This part ties the right hip drive of a walking exoskeleton to its waist tube, and ends the leg's swing. Datum: the hip axis on the drive's inner face; z outward, angles from the tube.

- Drive: 84 mm across. On a 36 mm radius it has M3 threads at ±20 and ±62 degrees, and 3 mm dowels at ±50 that stand out 3.4.
- Tube: 20 mm, bonded and cross-pinned at x = 60. Its axis is at z = 10.5 and its end at x = 45. An 8.6 mm cable plug stands in its mouth and is connected first.
- Leg arm: a disc of 26 mm radius with a lug 12 wide, reaching 33.5, between z = -0.5 and -4. Its shank sweeps from -4 to -9.5.
- The arm is at 152 degrees when upright. It must stop at 117 and 267, under 14.5 N m, where fingers can't reach.
- Hip cover: flat at z = -10.5, on three M4 at 0 and ±35 degrees, radius 36.
- 1,000 a year.

Socket, ring and stops share one load path, so I mill them as one piece from a 6061 block; at 1,000 a year a casting die would hardly pay.

A closed ring surrounds the arm's disc with 2 mm of play. It is 3.5 mm thick, which leaves the shank 0.5. A notch in its bore, to a radius of 35 mm, lets the lug run, and its ends are the stops. There the lug presses with 14.5 / 0.03 = 480 N on about 4.6 x 3 mm, or 35 MPa. The shank hides the contact.

Only near the tube does a pad rise to 10.5 mm for the hip cover, clear of the arm's sweep. The two dowels, 55 mm apart, take 14.5 / 0.055 = 260 N each while the leg swings. A stop loads them harder, since the lug's 480 N goes back to the drive through them. At 117 degrees it passes 65 mm from the farther dowel, so the nearer one takes 480 x 65 / 55 = 570 N square to the line between them, and about 600 N in all. On 3 x 3.4 mm of the ring that is 59 MPa, which 6061 bears easily.

The socket holds 25 mm of tube in a 20.1 mm bore, with walls of about 2 mm. A 17 mm passage behind it clears the plug while the bracket drops over the dowels.

The part in CadQuery (millimetres):

```python
"""Right hip bracket."""

import math
import cadquery as cq

UPRIGHT = 33  # the arm points so far forward when the thigh hangs plumb
FLEXION, EXTENSION, OVERRUN = 110, 30, 5  # the controller's limits, and the stops beyond them
DRUM_R = 42
BOLT_R, BRACKET_BOLTS, GUARD_BOLTS, BRACKET_DOWELS = 36, (-20, 20), (-62, 62), (-50, 50)
PORT_Z = 10.5
ARM_HUB_R = 15
STOP_LUG = (12, 33.5)
HEAD_BORE = 6
GUARD_THICK, GUARD_R, NOTCH_R, NOTCH_CORNER = 3.5, 28, 35, 1.5  # the bracket's ring, and the notch in its bore where the arm's lug runs
BRACKET_THICK, BRACKET_PAD, SOCKET_SIZE, SOCKET_END, SOCKET_EDGE = 10.5, (37, 12), 24, 70, 10  # the pad that carries the hip cover: its middle radius and width
M3_HOLE = 3.2
BRACKET_GRIP = 3.3
COVER_BOLTS = (-35, 0, 35)
TUBE_D = 20
TUBE_RISE = 29
TUBE_Z = PORT_Z
TUBE_START = 45
TUBE_PIN = 60
TUBE_PIN_D = 3
SUNK_HEADS = {3: (6.72, 1.86, 2), 4: (8.96, 2.48, 2.5)}  # ISO 10642


def sin(angle):
    return math.sin(math.radians(angle))


def cos(angle):
    return math.cos(math.radians(angle))


def polar(radius, angle):
    return radius * cos(angle), radius * sin(angle)


BRACKET_SCREWS, GUARD_SCREWS, BRACKET_PINS = ([polar(BOLT_R, a) for a in angles] for angles in (BRACKET_BOLTS, GUARD_BOLTS, BRACKET_DOWELS))
DOWEL_SLIP = 3.02
ARM_UPRIGHT = 90 + TUBE_RISE + UPRIGHT  # the right arm's angle from the tube
SOCKET_BORE, SOCKET_PASSAGE, SADDLE_R, SOCKET_HEEL = TUBE_D + 0.1, 17, DRUM_R + 0.05, 49  # the passage clears the drive's plug while the bracket goes on its dowels
COVER_SCREWS = [polar(BOLT_R, angle) for angle in COVER_BOLTS]


def make_ring():
    """A closed ring on the drive's inner face. The arm's lug stops against the ends of a notch in its bore, under the shank and out of a finger's reach."""
    def end(angle, side):
        dx, dy = polar(STOP_LUG[0] / 2, angle + side * 90)
        radii = (ARM_HUB_R, math.sqrt(NOTCH_R**2 - STOP_LUG[0] ** 2 / 4))
        return [(x + dx, y + dy) for x, y in (polar(r, angle) for r in radii)]

    back, front = end(ARM_UPRIGHT - EXTENSION - OVERRUN, -1), end(ARM_UPRIGHT + FLEXION + OVERRUN, 1)
    notch = (
        cq.Workplane("XY")
        .moveTo(*back[1])
        .threePointArc((-NOTCH_R, 0), front[1])
        .lineTo(*front[0])
        .lineTo(*back[0])
        .close()
        .extrude(-BRACKET_THICK)
        .edges("|Z")
        .filter(lambda e: math.hypot(e.Center().x, e.Center().y) > GUARD_R)
        .fillet(NOTCH_CORNER)
    )
    neck = (
        cq.Workplane("XY")
        .center((BOLT_R + SOCKET_END) / 2, 0)
        .rect(SOCKET_END - BOLT_R, SOCKET_SIZE)
        .extrude(-BRACKET_THICK)
    )
    return (
        cq.Workplane("XY")
        .circle(DRUM_R)
        .extrude(-BRACKET_THICK)
        .union(neck)
        .edges("|Z")
        .edges("<X")
        .fillet(5.5)
        .cut(cq.Workplane("XY").circle(GUARD_R).extrude(-BRACKET_THICK))
        .cut(notch)
    )


def make_pad():
    """What stands above the ring and carries the hip cover. At either stop the arm is still 19 or more from its ends at the rim."""
    first, last = COVER_BOLTS[0], COVER_BOLTS[-1]
    inner, outer = BRACKET_PAD[0] - BRACKET_PAD[1] / 2, BRACKET_PAD[0] + BRACKET_PAD[1] / 2
    heel = (
        cq.Workplane("XY", origin=(0, 0, -GUARD_THICK))
        .center((BOLT_R + SOCKET_HEEL) / 2, 0)
        .rect(SOCKET_HEEL - BOLT_R, SOCKET_SIZE * 1.6)
        .extrude(-BRACKET_THICK)
    )
    return (
        cq.Workplane("XY", origin=(0, 0, -GUARD_THICK))
        .moveTo(*polar(inner, first))
        .threePointArc((inner, 0), polar(inner, last))
        .tangentArcPoint(polar(outer, last), relative=False)
        .threePointArc((outer, 0), polar(outer, first))
        .tangentArcPoint(polar(inner, first), relative=False)
        .close()
        .extrude(-BRACKET_THICK)
        .union(heel)
    )


def make_socket():
    """The socket, saddled on the drum."""
    return (
        cq.Workplane("XY")
        .box(SOCKET_END - BOLT_R, SOCKET_SIZE, TUBE_Z + SOCKET_SIZE / 2, centered=(False, True, False))
        .translate((BOLT_R, 0, 0))
        .edges("|X and >Z")
        .fillet(SOCKET_EDGE)
        .cut(cq.Workplane("XY").circle(SADDLE_R).extrude(30, both=True))
    )


def make_right_bracket():
    around_pad = (
        cq.Workplane("XY", origin=(0, 0, -GUARD_THICK))
        .circle(SOCKET_END)
        .extrude(-BRACKET_THICK)
        .cut(make_pad())
    )
    under_socket = (
        cq.Workplane("XY", origin=(SOCKET_END, 0, TUBE_Z - SOCKET_SIZE / 2))
        .rect(2 * (SOCKET_END - SOCKET_HEEL), 2 * SOCKET_SIZE)
        .extrude(-10)
    )
    tube = cq.Workplane("YZ", origin=(TUBE_START, 0, TUBE_Z))
    bracket = (
        make_ring()
        .cut(around_pad)
        .union(make_socket())
        .cut(under_socket)
        .cut(tube.circle(SOCKET_BORE / 2).extrude(40))
        .cut(tube.circle(SOCKET_PASSAGE / 2).extrude(6, both=True))
    )
    for d, spots in ((M3_HOLE, BRACKET_SCREWS), (DOWEL_SLIP, BRACKET_PINS), (4, COVER_SCREWS)):  # the dowels carry the drive's torque
        bracket = bracket.cut(cq.Workplane("XY").pushPoints(spots).circle(d / 2).extrude(-BRACKET_THICK))
    bracket = (
        bracket
        .copyWorkplane(cq.Workplane("XY").workplane(offset=GUARD_THICK, invert=True))
        .pushPoints(GUARD_SCREWS)
        .cskHole(M3_HOLE, SUNK_HEADS[3][0], 90, depth=GUARD_THICK)
    )
    heads = (
        cq.Workplane("XY", origin=(0, 0, -BRACKET_GRIP))
        .pushPoints(BRACKET_SCREWS)
        .circle(HEAD_BORE / 2)
        .extrude(-BRACKET_THICK)
    )
    pin = cq.Workplane("XY", origin=(TUBE_PIN, 0, TUBE_Z)).circle(TUBE_PIN_D / 2).extrude(-SOCKET_SIZE)
    return bracket.cut(heads).cut(pin)


result = make_right_bracket()
```
